This is the left wall of a grill's cabinet. It carries one side of the firebox and stands beside a propane cylinder. Distances run from the outer face (inward), the front edge (back) and the cabinet floor (up).

- Floor: three M5 screws, 13 in, at 46, 220 and 394 back.
- Firebox: rests at 610 up, on M5 screws 15 in, at 34 and 410 back. As it is lowered, this wall must guide it sideways near the front.
- Door rail: M5 screw on the front, 12 in, 599 up.
- Back brace: M5 screws on the rear, 439 back, 12 in, at 160 and 460 up.
- A match holder's chain hangs at the rear, 14 in, 590 up.
- Cylinder: 305 mm diameter, axis 164 in and 196 back. The user should see it from the left.
- Load from above: 250 N.
- Burner air must enter, and leaked propane must run out.
- Outdoors; 100,000 a year.

Everything bolts to the edges, so the panel is one sheet of 0.8 mm DC01 folded inward on all four sides, stamped and powder-coated. The front and rear folds are 22 mm deep and act as posts. Even if only those two strips carried the 250 N, they would see 250/(2 × 22 × 0.8) = 7 MPa. Held by the wall along one edge, they buckle only at about 0.43 × 190,000 × (0.8/22)² = 108 MPa. The top fold is a 28 mm seat for the firebox and the bottom one a 25 mm foot.

An 8 mm wide tab stands 35 mm above the seat near the front and guides the firebox down. Twelve slots of 90 × 15 mm sit in two low and two high rows. Propane is heavier than air and leaves by the low ones. An 84 mm hole shows the cylinder, and a 4 mm hole in the rear post takes the chain. The rail and brace holes are 7 mm, to locate M5 weld nuts.

CAD program (CadQuery, mm):

```python
"""Left panel. X runs inward from the outer face and Z up from the floor; Y = 0 is the cylinder's axis, 196 mm behind the front edge."""

import cadquery as cq

SHEET = 0.8
CLEAR = 5.5
NUT_HOLE = {5: 7, 6: 8, 10: 12.5}
CART_X, CART_H, CART_FRONT, REAR = 277, 610, -196, 243
FEET_X, FEET_Y = 264, (-150, 24, 198)
POST_X = 265
RAIL_SCREW_Z = 599
SEAT_W = 28
TAB_Y, TAB_W, TAB_H = -190, 8, 35  # the firebox is lowered between this tab and one on the right wall
BRACE_Z = 310
BRACE_PITCH = 300
VENT, VENT_Y, VENT_PITCH, VENT_ROWS = (90, 15), 10, 148, (30, 70, 540, 580)
SIGHT_D, SIGHT_AT = 84, (-80, 360)
CHAIN_X = -263
CHAIN_Z = 590
MID_Y = 26
CORNER_Y = 188
SEAT_X = 262
BEND = 2 * SHEET  # outer radius of a fold


def holes(plane, origin, d, points, depth=4):
    return cq.Workplane(plane, origin=origin).pushPoints(points).circle(d / 2).extrude(depth, both=True)


post = CART_X - POST_X + 10
front, rear = CART_FRONT + BEND, REAR - BEND
seat_front = TAB_Y + TAB_W / 2 + 3
wall_top = CART_H - 4 * SHEET

# Side wall with the foot flange
wall = (
    cq.Workplane("XZ", origin=(0, front, 0))
    .moveTo(25, 0)
    .lineTo(BEND, 0)
    .tangentArcPoint((0, BEND), relative=False)
    .lineTo(0, wall_top)
    .lineTo(SHEET, wall_top)
    .lineTo(SHEET, BEND)
    .tangentArcPoint((BEND, SHEET), relative=False)
    .lineTo(25, SHEET)
    .close()
    .extrude(-(rear - front))
)

# Seat flange along the top
seat = (
    cq.Workplane("XZ", origin=(0, seat_front, 0))
    .moveTo(0, CART_H - 10)
    .lineTo(0, CART_H - BEND)
    .tangentArcPoint((BEND, CART_H), relative=False)
    .lineTo(SEAT_W, CART_H)
    .lineTo(SEAT_W, CART_H - SHEET)
    .lineTo(BEND, CART_H - SHEET)
    .tangentArcPoint((SHEET, CART_H - BEND), relative=False)
    .lineTo(SHEET, CART_H - 10)
    .close()
    .extrude(-(rear - seat_front))
)

tab = (
    cq.Workplane("YZ")
    .center(TAB_Y, CART_H)
    .rect(TAB_W, 2 * TAB_H)
    .extrude(SHEET)
    .edges("|X")
    .fillet(3)
)

# Front and rear posts, folded from the side wall
posts = (
    cq.Workplane("XY", origin=(0, 0, 2 * SHEET))
    .moveTo(post, CART_FRONT)
    .lineTo(BEND, CART_FRONT)
    .tangentArcPoint((0, front), relative=False)
    .lineTo(0, rear)
    .tangentArcPoint((BEND, REAR), relative=False)
    .lineTo(post, REAR)
    .lineTo(post, REAR - SHEET)
    .lineTo(BEND, REAR - SHEET)
    .tangentArcPoint((SHEET, rear), relative=False)
    .lineTo(SHEET, front)
    .tangentArcPoint((BEND, CART_FRONT + SHEET), relative=False)
    .lineTo(post, CART_FRONT + SHEET)
    .close()
    .extrude(CART_H - 4 * SHEET)
)

vents = (
    cq.Workplane("YZ")
    .pushPoints([(VENT_Y + k * VENT_PITCH, z) for k in (-1, 0, 1) for z in VENT_ROWS])
    .slot2D(*VENT)
    .extrude(4, both=True)
)

result = (
    wall.union(posts)
    .union(seat)
    .union(tab)
    .cut(vents)
    .cut(holes("XY", (0, 0, 0), CLEAR, [(CART_X - FEET_X, y) for y in FEET_Y]))
    .cut(holes("XY", (0, 0, CART_H), CLEAR, [(CART_X - SEAT_X, MID_Y + s * CORNER_Y) for s in (-1, 1)]))
    .cut(holes("XZ", (0, CART_FRONT, 0), NUT_HOLE[5], [(CART_X - POST_X, RAIL_SCREW_Z)]))
    .cut(holes("XZ", (0, REAR, 0), NUT_HOLE[5], [(CART_X - POST_X, BRACE_Z + s * BRACE_PITCH / 2) for s in (-1, 1)]))
    .cut(holes("YZ", (0, 0, 0), SIGHT_D, [SIGHT_AT]))
    .cut(holes("XZ", (0, REAR, 0), 4, [(CHAIN_X + CART_X, CHAIN_Z)]))
)
```
